- A cover for the right side of a robot's shoulder, over moving cables and the end of a motor. Technicians take it off to reach both.
- Datum: x forward from the turning axis, y left from the middle plane, z up from the foot; shoulder axis at x 30, z 395.
- It seats on a cast cheek at y -90, with M4 threads at (x, z) = (59, 456), (-53, 376), (64, 322), (-46, 237), (44, 237).
- Its outside carries on the turret's curved skin: 112 mm from the middle plane near the bottom, 117.5 mm at the shoulder axis, rounded about 80 mm above it.
- The turret's edge is at z 227. A fixed block, x ±25.5, stands up to z 245.
- Cables arch out to y -99 near the axis.
- No working load, but knocks in transport; white, indoors, next to 200 V parts.
- Yearly need: 1,000.

A curved white shell that is often knocked and removed suits injection moulding. I use flame-retardant PC-ABS: it is tough, and its colour goes through, so scratches stay white. A thousand a year carries a simple two-plate mould, so there are no undercuts.

The wall is 2.5 mm, and 1.75 mm round the screw wells. At the shoulder axis the inside is then 115 mm from the middle plane, 16 mm clear of the cables. The edge stops 0.4 mm above the turret, and an arch clears the fixed block by 0.9 mm. The end walls lean 1.5° so that the cover leaves the mould.

Each of the five screws sits in a tapered well, 8 mm across at its floor, that reaches down to the seat. The head then presses 2.5 mm of plastic straight onto metal and doesn't bend the shell.

CAD program (FreeCAD, mm):

```python
"""Shoulder cover."""

import math
import FreeCAD as App
import Part
from FreeCAD import Vector

RIGHT = Vector(0, -1, 0)
FAR = 700
DRAFT = 1.5
CLEARANCE = 4.5  # M4
CAP_HEAD = 7  # ISO 4762

J2_X, J2_Z = 30, 395
SEAM_Z, SEAM_GAP = 197.5, 1
TURRET_Z = SEAM_Z + SEAM_GAP
TURRET_ROWS = ((TURRET_Z, -140, -105, -72, 12, 45, 80, 80.5, 101.5, 110), (238, -141, -104, -72, 12, 39, 76, 85, 104, 112),
               (260, -136, -103, -72, 11, 36, 58, 88, 105, 113), (288, -117, -102, -71, 14, 36, 48, 91, 106, 114),
               (330, -111, -97, -66, 28, 47, 58, 94, 108, 116, 0, 10), (362, -100, -89, -63, 44, 61, 70, 95, 110, 117, 0, 20),
               (J2_Z, -84, -77, -61, 61, 77, 84, 96, 111, 117.5, 0, 30))
TURRET_SPLIT_Z = 227
SHOULDER_COVER_Y = -90
TURRET_PAD = (J2_Z - 163, 49, 24)  # height, length, width
COVER_WALL, COVER_GAP = 2.5, 0.4
SHOULDER_COVER_SCREWS = [Vector(x, SHOULDER_COVER_Y, z) for x, z in [(59, 456), (-53, 376), (64, 322), (-46, 237), (44, 237)]]


def bow(a, heading_a, b, heading_b):
    """Control points of the arc-like curve that leaves a and reaches b at these headings."""
    ta, tb = (Vector(math.cos(math.radians(h)), math.sin(math.radians(h)), 0) for h in (heading_a, heading_b))
    a, b = Vector(*a, 0), Vector(*b, 0)
    corner = a + ta * ((b - a).cross(tb).z / ta.cross(tb).z)
    half = math.cos(math.radians(heading_b - heading_a) / 2)
    handle = 4 / 3 * half / (1 + half)
    return [a, a + (corner - a) * handle, b + (corner - b) * handle, b]


def section_of(row):
    """A crowned section with blended corners, drafted both ways from the parting at y = 0."""
    def lean(fall, run):
        return 2 * math.degrees(math.atan2(fall, run))
    _, back, b1, b2, f2, f1, front, *widths, shift, _ = row
    curves = []
    for side in (1, -1):
        v1, v2, v3 = (v + side * shift for v in widths)
        crown = lean(v3 - v2, (f2 - b2) / 2)
        knots = [((front, 0), 90 + DRAFT), ((f1, v1), 90 + lean(front - f1, v1) - DRAFT), ((f2, v2), 180 - crown),
                 ((b2, v2), 180 + crown), ((b1, v1), 270 - lean(b1 - back, v1) + DRAFT), ((back, 0), 270 - DRAFT)]
        half = [[Vector(p.x, side * p.y, 0) for p in bow(*a, *b)] for a, b in zip(knots, knots[1:])]
        if side < 0:
            half = [poles[::-1] for poles in reversed(half)]
        curves += half
    edges = []
    for poles in curves:
        curve = Part.BezierCurve()
        curve.setPoles(poles)
        edges.append(curve.toShape())
    return Part.Wire(edges)


def eased(rows, count=32):
    """Rows at even steps, on curves that pass through the given ones and never overshoot them."""
    rates = [[(v - u) / (b[0] - a[0]) for u, v in zip(a, b)] for a, b in zip(rows, rows[1:])]
    slopes = [rates[0], *([2 * p * q / (p + q) if p * q > 0 else 0 for p, q in zip(a, b)] for a, b in zip(rates, rates[1:])), rates[-1]]
    even = []
    for i in range(count + 1):
        s = rows[0][0] + (rows[-1][0] - rows[0][0]) * i / count
        k = max(j for j in range(len(rates)) if rows[j][0] <= s + 1e-9)
        h = rows[k + 1][0] - rows[k][0]
        t = (s - rows[k][0]) / h
        even.append([(1 + 2 * t) * (1 - t) ** 2 * a + t * (1 - t) ** 2 * h * p + t * t * (3 - 2 * t) * b + t * t * (t - 1) * h * q
                     for a, b, p, q in zip(rows[k], rows[k + 1], slopes[k], slopes[k + 1])])
    return even


def inset(s, back, b1, b2, f2, f1, front, v1, v2, v3, shift, tilt, wall):
    """A row a wall further in; its corners stay rounded."""
    least, slip = 1.6 * wall, 0.3 * wall
    return (s, back + wall, b1 + wall, max(b2 + slip, b1 + least), min(f2 - slip, f1 - least), f1 - wall, front - wall,
            min(v1 - slip, v2 - least), v2 - wall, v3 - wall, shift, tilt)


def skin(rows, wall=0):
    """The solid through a link's rows, or the room a wall inside it. The last row is swung half round to close that end."""
    even = eased([inset(*(*row, 0, 0)[:12], wall) for row in rows])
    places = [App.Placement(Vector(J2_X, 0, row[0]), App.Rotation(Vector(0, 1, 0), row[11])) for row in even]
    sections = []
    for place, row in zip(places, even):
        section = section_of(row)
        section.Placement = place
        sections.append(section)
    body = Part.makeLoft(sections, True, False, False, 8)
    half = Part.Face(section_of(even[-1])).common(Part.makeBox(200, 400, 200, Vector(0, -200, -100))).Faces[0]
    head = half.revolve(Vector(0, 0, 0), RIGHT, 180)
    head.Placement = places[-1]
    return body.fuse(head, 1e-4)


def cover_field(wall):
    """The part of the skin that a cover takes: all beyond its seat, within its drafted end walls."""
    rise = 40
    z, length, width = TURRET_PAD
    outlines = []
    for height, edge in ((0, wall + COVER_GAP), (rise, wall + COVER_GAP + rise * math.tan(math.radians(DRAFT)))):
        y = SHOULDER_COVER_Y - height
        low, half, top = TURRET_SPLIT_Z + edge, length / 2 + 1.5 + edge, z + width / 2 + 1.5 + edge
        r = width / 2 + edge
        x, mid = half - r, r * math.sqrt(0.5)
        a, b, c, d, e, f, g, h, i, j = [Vector(u, y, v) for u, v in (
            (-200, low), (-half, low), (-half, top - r), (-x, top), (x, top),
            (half, top - r), (half, low), (200, low), (200, FAR), (-200, FAR))]
        outlines.append(Part.Wire([
            Part.LineSegment(a, b).toShape(),
            Part.LineSegment(b, c).toShape(),
            Part.Arc(c, Vector(-x - mid, y, top - r + mid), d).toShape(),
            Part.LineSegment(d, e).toShape(),
            Part.Arc(e, Vector(x + mid, y, top - r + mid), f).toShape(),
            Part.LineSegment(f, g).toShape(),
            Part.LineSegment(g, h).toShape(),
            Part.LineSegment(h, i).toShape(),
            Part.LineSegment(i, j).toShape(),
            Part.LineSegment(j, a).toShape(),
        ]))
    return Part.makeLoft(outlines, True, True)


def cover_outside():
    """The cover's outer shape, with the drafted wells that its screws sit in."""
    r, hole = math.ceil(CAP_HEAD + 0.5) / 2, CLEARANCE / 2
    shape = skin(TURRET_ROWS).common(cover_field(0))
    for p in SHOULDER_COVER_SCREWS:
        shape = shape.cut(Part.makeCone(hole, hole + 0.1, COVER_WALL + 1, p - RIGHT, RIGHT))
        shape = shape.cut(Part.makeCone(r, r + 0.7, 40 - COVER_WALL, p + RIGHT * COVER_WALL, RIGHT))
    return shape


def cover_room():
    """The room inside the cover, less the bosses round the wells."""
    r = math.ceil(CAP_HEAD + 0.5) / 2 + 0.7 * COVER_WALL
    shape = skin(TURRET_ROWS, COVER_WALL).common(cover_field(COVER_WALL))
    for p in SHOULDER_COVER_SCREWS:
        shape = shape.cut(Part.makeCone(r, r + 0.7, 41, p - RIGHT, RIGHT))
    return shape


result = cover_outside().cut(cover_room())
Part.show(result)
```
